A robot's spring balancer hangs between two iron blocks by trunnions of 49.94 mm diameter and rocks slowly through ±13°; each block needs a plain bearing, 2,000 a year in all, that lives in coolant spray and is greased by hand. Measured from the block's inner face, its 60 mm bore is 52 mm long, the trunnion reaches 47 mm in, its 99 mm shoulder stands 3 mm out, and a 4 mm grease duct enters the bore 22.2 mm in. Each trunnion presses with 26 kN, may lie 0.7 mrad askew at full load, and also needs guiding sideways.

Slow rocking under load suits greased phosphor bronze, turned from hollow bar. The running lands add up to about 36 mm, so the pressure is 26,000 / (50 × 36) = 14 MPa.

The outside is 60.08 mm, pressed into the 60 mm bore. That closes the 50.08 mm inside to about 50.0 mm and leaves some 0.06 mm of play. A trunnion 0.7 mrad askew uses 0.035 mm of it over the 50 mm length, so it doesn't bind.

A flange 74 mm across and 2.8 mm thick lies between block and shoulder and takes the side thrust, with 0.2 mm free. A 3.5 mm hole, 25 mm from the flange's face, meets the duct and feeds a groove all round. Near each end a deeper groove holds a 3 mm O-ring, squeezed by about a fifth, which keeps grease in and coolant out.

The model, in build123d:

```python
"""Trunnion bush. z = 0 is the flange's face toward the shoulder, 2.8 outside the block's inner face; z runs into the bore."""

import functools
import math
from typing import NamedTuple
from build123d import *

X, Y, Z = Vector(1, 0, 0), Vector(0, 1, 0), Vector(0, 0, 1)
ORIGIN = Vector(0, 0, 0)
CUT = Mode.SUBTRACT
LEAD = 0.8  # lead-in chamfer
DRIVE = 0.08
PITCH = {3: 0.5, 4: 0.7, 5: 0.8, 6: 1, 8: 1.25, 10: 1.5, 12: 1.75, 16: 2, 20: 2.5, 24: 3}


def on(at=ORIGIN, way=Z, turn=0):
    """The plane through a point that faces a way."""
    across = Y if abs(way.X) > 0.9 else (X - way * way.X).normalized()
    return Plane(Vector(at), x_dir=across.rotate(Axis(ORIGIN, way), turn), z_dir=way)


def outline(corners, plane=Plane.XY, r=0):
    """A closed sketch through corners (u, v) or (u, v, radius); a single one is the centre of a circle."""
    if len(corners) == 1:
        with BuildSketch(plane) as disc:
            with Locations(tuple(corners[0][:2])):
                Circle(corners[0][2])
        return disc.sketch
    bends = []
    for before, corner, after in zip([corners[-1], *corners], corners, [*corners[1:], corners[0]]):
        p, radius = Vector(corner[:2]), corner[2] if len(corner) > 2 else r
        a, b = (Vector(before[:2]) - p).normalized(), (Vector(after[:2]) - p).normalized()
        half = math.radians(a.get_angle(b)) / 2
        back = radius / math.tan(half)
        bends.append((p + a * back, p + (a + b).normalized() * (radius / math.sin(half) - radius), p + b * back) if radius else (p,))
    return joined(bends, plane)


def joined(bends, plane):
    with BuildSketch(plane) as sketch:
        with BuildLine():
            for bend, following in zip(bends, [*bends[1:], bends[0]]):
                if len(bend) == 3:
                    ThreePointArc(*bend)
                if (following[0] - bend[-1]).length > 1e-6:
                    Line(bend[-1], following[0])
        make_face()
    return sketch.sketch


def turned(profile, at=ORIGIN, way=Z, mode=Mode.ADD):
    """Revolves a profile of (radius, height) or (radius, height, corner radius) about the line through a point."""
    across = on(at, way).x_dir
    return revolve(outline(profile, Plane(Vector(at), x_dir=across, z_dir=across.cross(way))), Axis(at, way), mode=mode)


def sleeve(bore, outside, z0, z1, lead=0.0):
    """The profile of a ring or pin, with its edges broken by lead."""
    a, b = bore / 2, outside / 2
    rim = [(b - lead, z0), (b, z0 + lead), (b, z1 - lead), (b - lead, z1)] if lead else [(b, z0), (b, z1)]
    return [*rim, *([(a + lead, z1), (a, z1 - lead), (a, z0 + lead), (a + lead, z0)] if lead and bore else [(a, z1), (a, z0)])]


class Holes(NamedTuple):
    """Holes from points against the way: "through", "blind", "tap", "ream", "spot" for a counterbore, or "duct", which ends in the drill's point."""
    kind: str
    points: list
    way: Vector
    d: float
    depth: float
    fine: float = 0

    @property
    def pitch(self):
        return self.fine or PITCH[self.d]

    @property
    def drilled(self):
        """Diameter and depth of the drill that goes first."""
        return {"tap": lambda: (round(self.d - self.pitch + 0.01, 1), self.depth + 2 * self.pitch), "ream": lambda: (self.d - 0.2, self.depth),
                "through": lambda: (self.d, self.depth + 0.5)}.get(self.kind, lambda: (self.d, self.depth))()

    def cutters(self):
        core, deep = self.drilled
        wall = [(self.d / 2, -self.depth), (core / 2, -self.depth), (core / 2, -deep)] if self.kind == "tap" else [(self.d / 2, -deep)]
        cutter = lathed(((0, 0.5), (self.d / 2, 0.5), *wall, (0, -deep - 0.3 * core * (self.kind == "duct"))))
        return [on(p, self.way) * cutter for p in self.points]


@functools.cache
def lathed(profile):
    with BuildPart() as piece:
        turned(list(profile))
    return piece.part


def machine(features):
    """Cuts seats, lands and holes."""
    add([solid for feature in features for cutter in feature.cutters() for solid in cutter.solids()], mode=CUT)


BUSH_R = 25 + DRIVE / 2
TRUNNION_BUSH = [(BUSH_R, LEAD), (BUSH_R + LEAD, 0), (37, 0), (37, 2.8), (30 + DRIVE / 2, 2.8), (30 + DRIVE / 2, 48), (29.2, 50), (BUSH_R + LEAD, 50), (BUSH_R, 50 - LEAD)]
BUSH_GROOVES = [(54.8, 4, 8), (53, 23, 27), (54.8, 42, 46)]  # floor, from, to: grease between two O-rings
GREASE_Z = sum(BUSH_GROOVES[1][1:]) / 2
BUSH_FEED = Holes("through", [Vector(-30, 0, GREASE_Z)], -X, 3.5, 5)

with BuildPart() as bush:
    turned(TRUNNION_BUSH)
    for groove in BUSH_GROOVES:
        turned(sleeve(0, *groove), mode=CUT)
    machine([BUSH_FEED])

result = bush.part
```
